- An axle's two trailing beams pivot in steel hangers below the left and right frame rails. This part joins the pair of hangers so that side forces from the tyres don't bend them over.
- Datum: beam pivot axis and trailer centre line; x runs back, z up.
- Each hanger has a flat front face at x = −130, from |y| = 482 to 618 and from z = −25 up to the rail's underside at z = 250.
- Side force: 25 kN at each hanger, at pivot height, either way.
- Room: 100 mm ahead of the faces, because the next axle's air springs work there.
- Stones, water and salt from the wheels.
- One per axle, three axles, 900 a year.

Low on the hangers a tie works best, so I centre it 30 above the pivot, 220 below the rail. Suppose the rail twists freely and gives the hanger's top no help. The side force and the rail's answer to it stand 250 apart, so the tie's end has to take 25 kN × 250 = 6.25 kNm. An 80 × 80 × 5 box tube has a modulus of about 32,900 mm³ and sees 190 MPa, fair for S355.

The bending can come from either side and braking adds a push lengthwise, so a square closed section suits better than a flat or an angle. At 80 deep it stays inside the 100 free ahead of the hangers.

It is 1,250 long and runs 7 past the outer edge of each hanger, which leaves a ledge for the weld. Two square saw cuts make it. It is welded across both front faces and painted with the frame.

CAD program (OpenSCAD, mm):

```openscad
// Hanger tie, drawn about its own middle with its length along x.
//
// On the trailer it lies crosswise, along y, with its middle on the centre line at x = -170, z = 30 from the beam pivot.

$fn = 96;

RAIL_Y = 550;
FLANGE_W = 150;
FLANGE_OUT = RAIL_Y + FLANGE_W / 2;
TUBE_WALL = 5;
TIE = 80;

width = TIE;
height = TIE;
wall = TUBE_WALL;
length = 2 * FLANGE_OUT;

module rounded_rect(size, r) {
    offset(r = r)
        offset(delta = -r)
            square(size, center = true);
}

module bore() {
    rounded_rect([width - 2 * wall, height - 2 * wall], wall);
}

module tube() {
    rotate([90, 0, 90])
        linear_extrude(height = length, center = true)
            difference() {
                rounded_rect([width, height], 2 * wall);
                bore();
            }
}

tube();
```
